- **Purpose:** keep a tine's pivot pin from sliding out of a scrap grab. The pin's other end has a head.
- **Pin:** 59.9 mm in diameter, tapering to 56.9 at the end face, which stands 5 mm beyond the tine. The end is solid alloy steel and may be drilled; keep holes within 24 mm of depth.
- **Hole in the tine:** 60 mm, with a mouth of 61.6 mm.
- **Force:** up to 12 kN along the pin, if a sideways knock on the tine reaches it.
- **Surroundings:** scrap scrapes past, so nothing may stand proud that could be torn off.
- **Service:** comes off with hand tools when the pin is pulled.
- **Yearly number:** 150.

A disc wider than the hole is enough. I laser cut it from 10 mm S355 at 70 mm diameter, which overlaps the mouth of the hole by 4.2 mm all round.

Three M10 countersunk screws hold it to the pin's end, on a radius of 18 mm. Their heads sit in 90° countersinks of 22.4 mm, so scrap can't catch them; only the disc's own edge stays exposed. The countersinks are 5.7 mm deep, which leaves 4.3 mm of straight hole below, and a 5.8 mm rim remains outside them.

At 12 kN each screw takes 4 kN, or 69 MPa on its 58 mm² section. The tine pushes the disc's rim away from the pin's end, so the disc bends about the screws, on a lever of some 15 mm. Across a diameter through one countersink, that is 63 N m on a section modulus of 790 mm³, or 80 MPa; S355 yields at 355, so it bends very little. The piece is tumbled to take off the cut edges and then painted.

The model, in CadQuery:

```python
"""Pin cap."""

from math import cos, radians, sin
import cadquery as cq


def polar(length, angle):
    return (length * cos(radians(angle)), length * sin(radians(angle)))


CAP_D, CAP_T, CAP_HOLE, CAP_SINK = 70, 10, 11, 22.4
CAP_SCREWS = [polar(18, a) for a in (60, 180, 300)]

cap = (
    cq.Workplane("XY")
    .circle(CAP_D / 2)
    .extrude(CAP_T)
    .faces(">Z")
    .workplane(origin=(0, 0, CAP_T))
    .pushPoints(CAP_SCREWS)
    .cskHole(CAP_HOLE, CAP_SINK, 90)
)

result = cap
```
